The front of a robot's sheet cabinet, 600 mm wide and 569 mm high, must frame an opening 536 mm wide that starts 39 mm above the lower edge and runs up to a separate roof. Two doors 17.8 mm deep close flush with the front against foam strips 10 mm wide, 3.4 mm thick when squeezed; their hinges need M4 threads 287.5 mm either side of the middle, at 103.9, 145.9, 460.9 and 502.9 mm above the lower edge, and each door weighs 17 N. The cabinet's side walls begin 20 mm behind the front face; the robot works in dusty corridors, and 60 are built a year.

Sill and both stiles come from one sheet, so the opening stays square before welding. I use 1.2 mm DC01, which folds tightly and welds to the rest of the cabinet. The top is left open, because the roof closes it.

The outer edges fold back 20 mm to meet the side walls. Along each side of the opening the sheet turns inward and then sideways into a door stop. The stop's face lies 17.8 + 3.4 = 21.2 mm behind the front, which is the door plus its squeezed strip, and its 14 mm lip carries the 10 mm foam. There is no stop along the sill, so loads can slide out over it.

A 1.2 mm sheet is too thin for an M4 thread. The eight hinge points are 5.4 mm holes for self-clinching nuts.

The part in build123d (millimetres):

```python
"""Front frame. Sill and both stiles with their door stops; origin in the middle of the face's lower edge."""

from build123d import *

CLINCH_HOLE = {4: 5.4, 5: 6.4}
CAB_W = 600
CAB_Z = 360
CAB_TOP = 929
SHEET = 1.2
OPENING_W, SILL_Z = 536, 399
FRAME_FLANGE = 20
STOP_DEPTH = 21.2
STOP_LIP = 14
DOOR_GAP = 3
HINGE_PITCH = 42
HINGE_SPACING = 357
BEND = 2 * SHEET
ROOF_UNDER = CAB_TOP - SHEET
DOOR_Z = (ROOF_UNDER + SILL_Z) / 2
HINGE_X = (OPENING_W - DOOR_GAP) / 2
HINGE_Z = (DOOR_Z - HINGE_SPACING / 2, DOOR_Z + HINGE_SPACING / 2)
UP = (0, 0, 1)
LEFT = (-1, 0, 0)
RIGHT = (1, 0, 0)
FRONT = (0, -1, 0)
BACK = (0, 1, 0)
SIDES = (-1, 1)
HANGING = (Align.CENTER, Align.CENTER, Align.MAX)
CUT = Mode.SUBTRACT


def at(x=0, y=0, z=0, axis=UP, across=None):
    """A place whose own z points along axis."""
    return Location(Plane((x, y, z), x_dir=across or (UP if axis in (LEFT, RIGHT) else RIGHT), z_dir=axis))


def block(x, y, z, mode=Mode.ADD):
    """A box between two limits along each axis."""
    with Locations(tuple(sum(span) / 2 for span in (x, y, z))):
        Box(*(abs(b - a) for a, b in (x, y, z)), mode=mode)


def holes(d, depth, points, axis=UP, tip=False):
    """Holes sunk into a face that looks along axis; tip: blind, ending in the drill's point."""
    with Locations(*[at(*p, axis=axis) for p in points]):
        Cylinder(d / 2, depth, align=HANGING, mode=CUT)
        if tip:
            with Locations((0, 0, -depth)):
                Cone(0, d / 2, 0.3 * d, align=HANGING, mode=CUT)


def fold(path, t, along, start, end, r=None, mode=Mode.ADD):
    """Bent sheet: path runs along one face with the metal on its left, and is extruded along an axis. r: inside radius."""
    r, face = r or t, [Vector(p) for p in path]
    ways = [(b - a).normalized() for a, b in zip(face, face[1:])]
    left = [Vector(-w.Y, w.X) for w in ways]
    other = [p + (a + b) * (t / (1 + a.dot(b))) for p, a, b in zip(face, left[:1] + left, left + left[-1:])]
    with BuildSketch() as section:
        Polygon(*[(p.X, p.Y) for p in face + other[::-1]], align=None)
        for p, q, a, b in zip(face[1:], other[1:], ways, ways[1:]):
            for corner, radius in zip((p, q) if a.cross(b).Z > 0 else (q, p), (r + t, r)):
                fillet(section.vertices().sort_by_distance(corner)[0], radius)
    plane, way = {"X": (Plane.YZ.offset(start), RIGHT), "Y": (Plane.XZ.offset(-start), BACK), "Z": (Plane.XY.offset(start), UP)}[along]
    extrude(plane * section.sketch, end - start, dir=way, mode=mode)


def trough(w, h, base=0):
    """The outer face of a U, w wide and h high."""
    return [(-w / 2, base + h), (-w / 2, base), (w / 2, base), (w / 2, base + h)]


def handed(path, side):
    """A path for the right side, or its mirror image for the left."""
    return path if side > 0 else [(-x, y) for x, y in path[::-1]]


half, jamb, sill, high = CAB_W / 2, OPENING_W / 2, SILL_Z - CAB_Z, CAB_TOP - CAB_Z
with BuildPart() as frame:
    fold(trough(CAB_W, FRAME_FLANGE), SHEET, "Z", 0, high)
    block((-jamb - BEND - SHEET, jamb + BEND + SHEET), (0, SHEET), (sill, high), CUT)
    for s in SIDES:
        fold(handed([(jamb - STOP_LIP, STOP_DEPTH), (jamb, STOP_DEPTH), (jamb, 0), (jamb + 10, 0)], s), SHEET, "Z", sill + 1.5, high - 1.5)
    holes(CLINCH_HOLE[4], SHEET, [(s * (HINGE_X + HINGE_PITCH / 2), 0, z + k * HINGE_PITCH / 2 - CAB_Z) for s in SIDES for z in HINGE_Z for k in SIDES], FRONT)

result = frame.part
```
